- Closes one end of a hollow steel ridge on a transformer tank's front wall. The ridge is open to the tank inside.
- Datum: the wall's outer face, at the ridge's mid-height.
- The ridge's inner faces leave the wall 70 mm above and below the datum. They meet at a right angle 69 mm out and 12 mm below it. The sheet is 5 mm thick, outside those faces.
- At its feet the sheet turns into 5 mm flanges that lie on the wall.
- The ridge is cut off square. The wall's opening stops 5 mm short of that cut.
- Must hold oil and gas at 50 kPa, and be joined from outside.
- Inside a ventilated outdoor cabinet, −25 to 40 °C.
- 600 a year, two to a tank; one shape for both ends is wanted.

This plate has to seal a triangular end against 50 kPa, with access from outside only. It is laser-cut from 5 mm S235, which welds readily to the ridge and the wall.

The outline follows the ridge but stands at least 6 mm beyond its sloping faces. That ledge takes a fillet weld along the outside; a plate cut flush would leave only an edge joint. The tip is rounded to 12 mm.

The base is 164 mm long and lies on solid wall, clear of the opening. Its ends rise 5 mm square before the slopes begin, which covers the ends of the flanges beside the ridge's feet.

Over the 69 mm depth the pressure gives about 0.75 × 0.05 × 69² / 5² = 7 MPa, so no rib or fold is needed. A flat plate without folds fits either end.

CAD program (build123d, mm):

```python
"""Pocket end. The origin lies on the wall's outer face at the ridge's mid-height; Y points up, Z out from the wall, and X runs along the ridge, from the middle of the plate's thickness."""

from math import cos, radians, sin
from build123d import *

POCKET_T = 5
POCKET_HALF = 70
FUSE_SLANT = 40
POCKET_RIDGE = (-POCKET_HALF * cos(radians(2 * FUSE_SLANT)), POCKET_HALF * sin(radians(2 * FUSE_SLANT)))


def about(size, middle=0):
    return middle - size / 2, middle + size / 2


def outline(*corners):
    """A polygon; a third number rounds its corner."""
    with BuildSketch() as sketch:
        Polygon(*[c[:2] for c in corners], align=None)
        for u, v, radius in [c for c in corners if len(c) == 3]:
            fillet(sketch.vertices().sort_by_distance((u, v, 0))[0], radius)
    return sketch.sketch


def prism(sketch, start, end, along="Z", mode=Mode.ADD):
    """Extrudes a sketch between two places on an axis."""
    plane, sign = {"X": (Plane.YZ, 1), "Y": (Plane.XZ, -1), "Z": (Plane.XY, 1)}[along]
    extrude(plane.offset(sign * min(start, end)) * sketch, amount=abs(end - start), dir=plane.z_dir * sign, mode=mode)


size = POCKET_HALF + 12
with BuildPart() as end:
    prism(outline((-size, 0), (size, 0), (size, 5), (POCKET_RIDGE[0], size + 5, 12), (-size, 5)), *about(POCKET_T), "X")

result = end.part
```
